Inside a robot's hollow lifting screw, two code cameras must stand still, one looking up at the shelf and one down at the floor. Heights are from the base plate; 1,000 posts are needed a year.
- Base plate: four M5 threads at x ±60, y ±15. Between them is a sight hole, 70 (x) by 128 (y), that must stay open.
- Turning parts surround the space: bore 150 mm up to 21 high, then at least 140.
- Cameras: 130 g each, base 60 × 52 and 4 thick, with 4.5 mm holes on 48 (x) × 40 (y). Each needs only two screws on a diagonal.
- The lower camera hangs from a seat at 87; the upper one stands back to back with it.
- The robot brakes at up to 1.4 m/s².

Back-to-back cameras need one level shelf, and the view down needs an open middle. A hat-shaped strip gives both with four bends: two feet, two legs and a top whose underside is 87 mm up.

The legs stand 86 mm apart inside, clear of the 70 mm sight hole. At 54 mm wide, their corners lie 54 mm from the axis, well inside the 140 mm bore. The feet reach 73 mm out, so they just fit the 150 mm bore at the bottom. The post must therefore be in place before the turning parts come down over it.

I use 4 mm steel, since the camera screws thread straight into the top: 4 / 0.7 gives more than five turns of M4. Of the four tapped holes, each camera uses one diagonal pair, so the screws never meet.

Braking loads are about 1.1 N, from 0.26 kg of cameras and 0.5 kg of post. The strip is laser-cut and bent, then drilled and tapped in a jig and powder-coated with the M4 threads plugged.

CAD program (build123d, mm):

```python
"""Camera post."""

from build123d import *

CLEAR = {3: 3.4, 4: 4.5, 5: 5.5, 6: 6.6, 8: 9, 10: 11}  # clearance holes, ISO 273


def corners(across, along, x=0, y=0):
    return [(x + i * across / 2, y + j * along / 2) for i, j in ((1, 1), (-1, 1), (-1, -1), (1, -1))]


def holes(points, d, low, high):
    """Cylinders along Z, to be subtracted."""
    return [Solid.make_cylinder(d / 2, high - low, Plane((x, y, low))) for x, y in points]


def folded(line, thickness, radius, width):
    """A strip along Y, bent to a middle line of (x, z) points with that inside radius."""
    with BuildPart() as strip:
        with BuildLine(Plane.XZ) as path:
            FilletPolyline(*line, radius=radius + thickness / 2)
        start, second = (Vector(x, 0, z) for x, z in line[:2])
        with BuildSketch(Plane(start, x_dir=(0, 1, 0), z_dir=second - start)):
            Rectangle(width, thickness)
        sweep(path=path.wire())
    return strip.part


def hat(half, foot, height, thickness):
    """Middle line of a hat section: inside half width, half length over the feet, and clear height."""
    half_line = [(half + thickness / 2, height + thickness / 2), (half + thickness / 2, thickness / 2), (foot, thickness / 2)]
    return [(-x, z) for x, z in reversed(half_line)] + half_line


DECK_Z = 53
LIFT_PLATE = 12
RING_RECESS = 2
PLATE_Z = DECK_Z + LIFT_PLATE
RING_Z = PLATE_Z - RING_RECESS
CAMERA_Z, CAMERA_SCREWS, POST_SCREWS = 150, corners(48, 40), corners(120, 30)
POST_SHEET, POST_BEND = 4, 4
POST_LINE = hat(43, 68, CAMERA_Z - RING_Z, POST_SHEET)

strip = folded(POST_LINE, POST_SHEET, POST_BEND, 54)
with BuildPart() as post:
    add(strip)
    add(holes(POST_SCREWS, CLEAR[5], 0, POST_SHEET) + holes(CAMERA_SCREWS, 4, 0, CAMERA_Z), mode=Mode.SUBTRACT)

result = post.part
```
